Cables run through the centre of a robot joint while a motor shaft spins round them. This tube shields them, and it brings the output's rotation to an angle sensor at the rear. Datum: its front end, z rearward.

- Bundle: 4.5 mm.
- Front: bonded in an output plate, in a 13 mm bore whose floor must set it square. A seal sits behind, from z = 0.8.
- Motor shaft: 7.5 mm bore, z = 1.4 to 43.3, 4,545 rpm.
- Magnet holder: M6.5 x 0.35 nut, 2.7 mm long, its front face at z = 43.6; it must run true.
- Rear ball bearing: 6 mm bore, z = 48.3 to 51.3. It slides on blind at assembly.
- A cover bore of 6.4 mm ends at z = 54.2.
- The tube leaves forward, through the shaft, for service.
- It must not draw the magnet's field. Output speed 45 rpm, negligible torque.
- 1,500 a year.

A long thin tube beside a sensor magnet should be stiff and practically non-magnetic. Stainless 303 is both, and it turns and threads well. The slender length is drawn out of the collet and turned against the tailstock.

The bore is 5 mm and the outside 7 mm: a 1 mm wall, with 0.25 mm of air to the spinning shaft. The front flange is 12.98 mm across and 0.8 mm thick. Its face, far wider than the tube, sets the axis square in the plate, and it ends where the seal begins.

Every step behind the flange is smaller than the last, so the tube draws out forward once the nut is off. At z = 43.6 it drops to 6.5 mm, which gives the nut a shoulder. The first 0.9 mm stays plain to centre the nut, and the thread follows. The last part is 5.99 mm across: 0.01 mm of play lets the bearing slip on and still holds the magnet on centre. The tube ends at 54 mm, just inside the cover.

The part in FreeCAD (millimetres):

```python
"""Cable tube. With its nut off, it leaves through the motor shaft together with the output plate."""

import math
import FreeCAD as App
import Part
from FreeCAD import Vector

THROUGH_D = 5
EDGE = 0.15  # broken edge
LEAD = 0.3  # lead-in chamfer
RETAIN = 0.02  # gap for retaining compound, where the seat also centres
PLATE_T = 3
SPLINE_SHOWS = 4.3
OUTER_L = 11.5
FLANGE_T = 1.5
HOUSING_L = 13.7
NUT_THREAD = (6.5, 0.35)
TIP_SEAL_OD = 13
CARRIER_T = 3.5
CARRIER_SUNK = 1
BRAKE_H = 3.6
BRAKE_GAP = 0.1
ARMATURE_T = 0.8
DISC_T = 0.8
CODE_T = 1.8
HUB_NECK_L = 1.5
HUB_DISC_T = 0.8
NUT_HEAD_H = 0.9
TUBE_D, TUBE_END_D, TUBE_Z, TUBE_L, TUBE_FLANGE_T = 7, 6, 0.8, 54, 0.8
TUBE_PLAY = 0.01
Z_OUTER = PLATE_T + SPLINE_SHOWS
Z_FLANGE = Z_OUTER + OUTER_L
Z_HOUSING = Z_FLANGE + FLANGE_T
Z_SLEEVE = Z_HOUSING + HOUSING_L
Z_CARRIER = Z_SLEEVE - CARRIER_SUNK
Z_BRAKE = Z_CARRIER + CARRIER_T
Z_ARMATURE = Z_BRAKE + BRAKE_H + BRAKE_GAP
Z_DISC = Z_ARMATURE + ARMATURE_T
Z_SHIELD = Z_DISC + DISC_T
Z_HUB = Z_SHIELD + 0.3
Z_CODE = Z_HUB + HUB_NECK_L + HUB_DISC_T
NUT_L, NUT_SEAT_Z = CODE_T + NUT_HEAD_H, Z_CODE - TUBE_Z


def land(d, z0, z1, front=0, rear=0):
    """One diameter of a turned profile from z0 to z1, with the chamfers of its two ends, as corners (diameter, z, chamfer)."""
    return [(d, z0, front), (d, z1, rear)]


TUBE_OUTSIDE = (land(TIP_SEAL_OD - RETAIN, 0, TUBE_FLANGE_T, front=LEAD)  # its face sets the tube square
                + land(TUBE_D, TUBE_FLANGE_T, NUT_SEAT_Z)
                + land(NUT_THREAD[0], NUT_SEAT_Z, NUT_SEAT_Z + NUT_L)
                + land(TUBE_END_D - TUBE_PLAY, NUT_SEAT_Z + NUT_L + LEAD, TUBE_L, rear=EDGE))
TUBE_INSIDE = land(THROUGH_D, 0, TUBE_L, 0.1, 0.1)


def chamfered(corners):
    """A closed run of corners (diameter, z, chamfer) as points (radius, z)."""
    points = []
    for k, (d, z, size) in enumerate(corners):
        if not size:
            points.append((d / 2, z))
            continue
        for d1, z1, _ in (corners[k - 1], corners[(k + 1) % len(corners)]):
            share = size / math.hypot((d1 - d) / 2, z1 - z)
            points.append(((d + (d1 - d) * share) / 2, z + (z1 - z) * share))
    return points


def half_section(outside, inside):
    """The sketch that a turned piece is revolved from."""
    points = [Vector(r, 0, z) for r, z in chamfered(outside + inside[::-1])]
    return Part.Face(Part.makePolygon(points + points[:1]))


tube = half_section(TUBE_OUTSIDE, TUBE_INSIDE).revolve(Vector(0, 0, 0), Vector(0, 0, 1), 360)

result = tube
Part.show(result)
```
